Between the hull's two hatches a strip of the top plate, 200 mm wide and 12 mm thick, runs from wall to wall. When the hull is tested at 12 bar, this strip takes its own pressure and the pull of both lids' edges. Two equal stiffeners under it share the load: 113 kN each, upward, spread along the length.

Heights are from the ground, y from the middle. The plate's underside is at 328, and the walls' inner faces are at y = ±242.

While a track motor is fitted, its round tail, 90 mm across, passes under the rear stiffener. The tail's axis moves from y = 167, height 238, to y = 87, height 224; the other side mirrors this.

Design the stiffener. We need 200 a year.

As a simply supported beam it sees 113 kN × 484 / 8 = 6.8 kNm in the middle, and little near the walls. So depth belongs in the middle.

A level beam 64 mm deep would reach down to 264, and the motor's tail stands up to 283. I therefore make it 64 mm deep over the middle 100 mm only, and taper it to 26 mm at the walls. The tail passes with a little over 1 mm at the tightest point, so the fitter has to guide it.

The beam is 20 mm S355 plate, cut by laser in one piece and welded to top and walls. With 100 mm of the top plate acting along, the weakest section is in the taper, about 100 mm from the wall, where the beam is 46 mm deep: 4.5 kNm / 15,500 mm³ = 290 MPa. Yield at this thickness is 345 MPa. The end section carries 57 kN / (26 × 20 mm) = 110 MPa of shear.

The model, in build123d:

```python
"""Bridge beam, drawn lying flat: x is the brief's y, y is the height from the ground, and z runs through the plate from the middle of its thickness."""

from build123d import *

HULL_HALF = 250
HULL_T = 8
HULL_TOP = 340
TOP_T = 12
HULL_IN, WALL_TOP = HULL_HALF - HULL_T, HULL_TOP - TOP_T
WEB_T = 20
BEAM_LINE = [(HULL_IN, WALL_TOP), (HULL_IN, WALL_TOP - 26), (50, WALL_TOP - 64)]


def outline(points, plane=Plane.XY, radius=0, grow=0):
    """A polygon, with its corners rounded or its sides moved out."""
    if sum(a[0] * b[1] - b[0] * a[1] for a, b in zip(points, [*points[1:], points[0]])) < 0:
        points = points[::-1]
    with BuildSketch(plane) as sketch:
        Polygon(*points, align=None)
        if grow:
            offset(amount=grow, kind=Kind.INTERSECTION)
        if radius:
            fillet(sketch.vertices(), radius)
    return sketch.sketch


def cross_web(half):
    """A plate from wall to wall."""
    extrude(outline([*half, *[(-y, z) for y, z in half[::-1]]]), WEB_T / 2, both=True)


with BuildPart() as beam:
    cross_web(BEAM_LINE)

result = beam.part
```
